This piece carries 125 A across the two gaps of one switch pole. We need 60,000 a year.

Measure from its centre. Two silver-alloy tips, 10 x 7 x 1.5 mm, are brazed to its rear face at 11.5 mm either side, the 7 mm along its length. A coil spring, 7.6 mm outside and 5.2 mm inside, presses on the middle of the front face with 73 N. When open, the piece rests on a flat sill of the plastic carrier; behind the middle, a boss 1.9 mm high and 4.2 mm across at its top rises from this sill. The carrier's window is 11.3 mm wide, and the piece must be free to rock in it until both tips bear.

Each end moves in and out of notched steel arc plates. The notch is 13.8 mm wide and ends 20.4 mm from the centre, with 45° corners. The arc must run off the tips toward these plates.

Low resistance and a flat shape point to ETP copper, blanked from 4 mm strip and silvered after brazing. At 11 mm wide the section is 44 mm², or 2.8 A/mm² at 125 A, and it has 0.15 mm of play each side in the window.

The piece is 38 mm long, so it runs 4 mm past each tip. These ends taper at 45° into horns that lead the arc outward, and they keep 1.3 to 1.4 mm from the plates.

A 4.8 mm peg, half-sheared 2 mm out of the front face, centres the spring. The pit that this leaves behind drops over the carrier's boss. One press operation thus locates both neighbours with no extra piece. The 2 mm corner radii leave no sharp points on the horns.

The part in CadQuery (millimetres):

```python
"""Bridge."""

import cadquery as cq

BRIDGE_W, BRIDGE_L, BRIDGE_T, BRIDGE_R, HORN = 11, 38, 4, 2, 3.5
PEG_D, PEG_H = 4.8, 2


def half_shear(body, d, height, thickness):
    """A peg pushed out of a strip's upper face, which leaves a pit below."""
    peg = cq.Workplane("XY", origin=(0, 0, thickness)).circle(d / 2).extrude(height)
    pit = cq.Workplane("XY").circle(d / 2).extrude(height)
    return body.union(peg).cut(pit)


def bridge_outline():
    """The ends taper into horns that lead the arcs into the splitters."""
    x, y = BRIDGE_W / 2, BRIDGE_L / 2
    end = [(x, y - HORN), (x - HORN, y), (HORN - x, y), (-x, y - HORN)]
    return end + [(-u, -v) for u, v in end]


bridge = (
    cq.Workplane("XY")
    .polyline(bridge_outline())
    .close()
    .extrude(BRIDGE_T)
    .edges("|Z")
    .fillet(BRIDGE_R)
)
bridge = half_shear(bridge, PEG_D, PEG_H, BRIDGE_T)  # the peg centres the spring, the pit sits on the carrier's boss

result = bridge
```
